- Joins two carriages at right angles: one runs along a horizontal beam, the other carries a vertical module 90 wide.
- Datum: where both centre lines cross, on the beam carriage's face; x across, z up.
- Beam carriage: M6 at x ±52, z ±37; 5 mm dowels at x −31, z ±37.
- Vertical carriage: M6 at x ±37, z −24 and +52; 5 mm dowels at x ±37, z 31.
- Both carriages have M6 threads 9 deep and dowels standing 6 proud.
- The vertical module is attached first, then both go onto the beam as one.
- Load: 1,388 N upward, 45 from the datum face.
- A cable arm is screwed to the left edge by two M4 at z ±15.
- Nothing may hang below the beam's underside, z −45.
- Indoors, 200 a year.

Two screw patterns, driven from opposite sides, must share one plate. The heads toward the vertical carriage are sunk in the beam's side. Once the plate is mounted, the lower two vanish behind the beam's carriage, which ends at z 44; the upper two, at z 52, stay in sight above it. The beam's screws go in from the other side at x ±52. Their heads reach inward to 47 mm, just clear of the 90 mm module, so a key passes beside it.

A thickness of 12 mm lets each M6 head sink 6.5 mm and leaves 5.5 mm to clamp. An M6 × 14 screw then has 8.5 mm of thread in the carriage. The load's moment is 1,388 × 45 mm = 62 N m. Across rows 74 mm apart, that is about 420 N a screw.

The plate is 128 mm wide and reaches from z −45 to +64, which keeps the outer screws 12 mm from the side and upper edges. Each dowel pair has a hole and a slot. Both faces are milled in 6061, since they keep the vertical module parallel to the beam carriage's face; the dowels set its squareness to the beam.

CAD program (build123d, mm):

```python
"""Adapter plate. Joins the two carriages crosswise; the beam's side is y = 0."""

from build123d import *

PITCH = {3: 0.5, 4: 0.7, 5: 0.8, 6: 1.0}
CLEARANCE = {3: 3.4, 4: 4.5, 5: 5.5, 6: 6.6}
COUNTERBORE = {3: 6.0, 4: 7.5, 5: 9.5, 6: 11.0}
RUN_OUT = 2.5  # pitches drilled below a blind thread
LEAD_IN, SMALL_LEAD_IN, DOWEL_SLOT = 0.5, 0.3, 2
MODULE_W = 90
BEAM_TABLE = {"table": (-60, 60), "screws": (-52, 52), "body": (-35, 100), "blocks": (-17, 54), "flag": 20, "far side": 1}
UPRIGHT_TABLE = {"table": (-32, 60), "screws": (-24, 52), "body": (-5, 130), "blocks": (13, 84), "flag": 13, "far side": -1}
TABLE_SCREW_X = 37
TABLE_DOWELS = [(-TABLE_SCREW_X, 31), (TABLE_SCREW_X, 31)]
ADAPTER_W, ADAPTER_T, ADAPTER_GRIP = 128, 12, 5.5
ADAPTER_UNDER = MODULE_W / 2  # it ends level with the beam's underside
ARM_PITCH = 30
UP = (0, 0, 1)
RIGHT = (1, 0, 0)
LEFT = (-1, 0, 0)
REAR = (0, 1, 0)
FRONT = (0, -1, 0)
UNDER_PLANE = (Align.CENTER, Align.CENTER, Align.MAX)


def facing(way, x=0, y=0, z=0):
    """A place whose own z points that way."""
    return Location(Plane((x, y, z), x_dir=UP if way[0] else RIGHT, z_dir=way))


def on_end(y, points, way):
    return [facing(way, x, y, z) for x, z in points]


def on_side(x, points, way):
    return [facing(way, x, y, z) for y, z in points]


def across(y):
    """A sketch plane for sections (x, z); an extrusion from it runs toward -y."""
    return Plane.XZ.offset(-y)


def drill(places, d, depth):
    with Locations(*places):
        Hole(d / 2, depth)


def tap(places, size, depth, through=False):
    drill(places, size, depth)
    if not through:
        drill(places, size - PITCH[size], depth + RUN_OUT * PITCH[size])


def counterbore(places, size, head_depth, depth):
    drill(places, CLEARANCE[size], depth)
    drill(places, COUNTERBORE[size], head_depth)


def lead_in(places, d, size=LEAD_IN):
    with Locations(*places):
        Cone(d / 2 - size, d / 2 + size, 2 * size, align=UNDER_PLANE, mode=Mode.SUBTRACT)


def seat(places, d, depth, chamfered=LEAD_IN):
    """A reamed or bored H7 hole with its lead-in."""
    drill(places, d, depth)
    lead_in(places, d, chamfered)


def dowel_hole(places, d, depth, through=False):
    seat(places, d, depth, SMALL_LEAD_IN)
    if not through:
        drill(places, d - 0.2, depth + 0.7)


def hole_and_slot(places, d, depth, rotation=0):
    """Takes a pair of dowels: the hole locates, and the slot only keeps the piece from turning."""
    dowel_hole(places[:1], d, depth)
    with BuildSketch(Plane(places[1])) as slot:
        SlotCenterToCenter(DOWEL_SLOT, d, rotation=rotation)
    extrude(slot.sketch, amount=-depth, mode=Mode.SUBTRACT)
    with BuildSketch(Plane(places[1])) as mouth:
        SlotCenterToCenter(DOWEL_SLOT, d + 2 * SMALL_LEAD_IN, rotation=rotation)
    extrude(mouth.sketch, amount=-SMALL_LEAD_IN, taper=45, mode=Mode.SUBTRACT)


def table_screws(kind):
    return [(x, y) for x in (-TABLE_SCREW_X, TABLE_SCREW_X) for y in kind["screws"]]


CROSS_SCREWS = [(-y, x) for x, y in table_screws(BEAM_TABLE)]
CROSS_DOWELS = [(-y, x) for x, y in TABLE_DOWELS]
ARM_SCREWS = [(ADAPTER_T / 2, k * ARM_PITCH / 2) for k in (-1, 1)]

with BuildPart() as plate:
    with BuildSketch(across(ADAPTER_T)):
        with Locations((0, -ADAPTER_UNDER)):
            RectangleRounded(ADAPTER_W, ADAPTER_UNDER + ADAPTER_W / 2, 1, align=(Align.CENTER, Align.MIN))
    extrude(amount=ADAPTER_T)
    counterbore(on_end(0, table_screws(UPRIGHT_TABLE), FRONT), 6, ADAPTER_T - ADAPTER_GRIP, ADAPTER_T)
    counterbore(on_end(ADAPTER_T, CROSS_SCREWS, REAR), 6, ADAPTER_T - ADAPTER_GRIP, ADAPTER_T)
    hole_and_slot(on_end(ADAPTER_T, TABLE_DOWELS, REAR), 5, 6.5)
    hole_and_slot(on_end(0, CROSS_DOWELS, FRONT), 5, 6.5, rotation=90)
    tap(on_side(-ADAPTER_W / 2, ARM_SCREWS, LEFT), 4, 11.5)

result = plate.part
```
